- The elbow of a delta robot's arm: it holds the upper joints of two parallel rods, one at each side.
- It crosses a round aluminium block, 50 mm in diameter, which will be bored to suit. A set screw in the block's end presses on its middle.
- At each end sits a rod end's ball, 22 mm long with a 6 mm bore and a 9 mm neck. The balls' centres are 100 mm apart, 50 each side of the block's axis.
- An M6 x 35 screw holds each ball from outside.
- Each rod pushes and pulls with up to 70 N, thousands of times a day.
- Dust, dew and plant juice; balls get replaced when worn.
- 9 a year.

The balls fix the length: 100 less one ball's 22 leaves 78 mm between their faces. The bar clamps each ball endwise, so both ends are faced square.

Strength is easily met. A rod's 70 N acts 25 mm outside the block, 1.75 N m, which on a 12 mm bar with a 6 mm hole in it is 11 MPa. The thread sets the diameter: M6 needs a sound wall round it, and 12 mm leaves 3. Toward the balls the bar tapers to 10 mm over the last 8, close to the size of their necks. That leaves 2 mm round the thread at the very end, as much as an M6 nut has at its flats.

Each end is tapped 16 mm deep. The screw passes 22 mm of ball and enters by 13, so it can't bottom before the ball is tight.

I turn it from bright 303 stainless. It cuts and taps freely, and it needs no coating that would wear off when balls are changed or spoil the fit in the block.

The model, in build123d:

```python
"""Elbow bar. It lies along z with one end on z = 0; the block's axis crosses it at its middle, z = 39."""

from build123d import *

BAR_D = 12
BAR_TIP = 10
BAR_TAPER = 8
BAR_TAP = 16
ROD_PAIR = 100
BALL_L = 22
BAR = ROD_PAIR - BALL_L


def half_section(*points):
    """Half of a round piece, in (radius, z), to be revolved about z."""
    with BuildSketch(Plane.XZ) as section:
        Polygon(*points, align=None)
    return section.sketch


with BuildPart() as bar:
    revolve(half_section((0, 0), (BAR_TIP / 2, 0), (BAR_D / 2, BAR_TAPER), (BAR_D / 2, BAR - BAR_TAPER), (BAR_TIP / 2, BAR), (0, BAR)), Axis.Z)
    with Locations(Pos(0, 0, BAR), Rot(180, 0, 0)):
        Hole(3, BAR_TAP)  # M6

result = bar.part
```
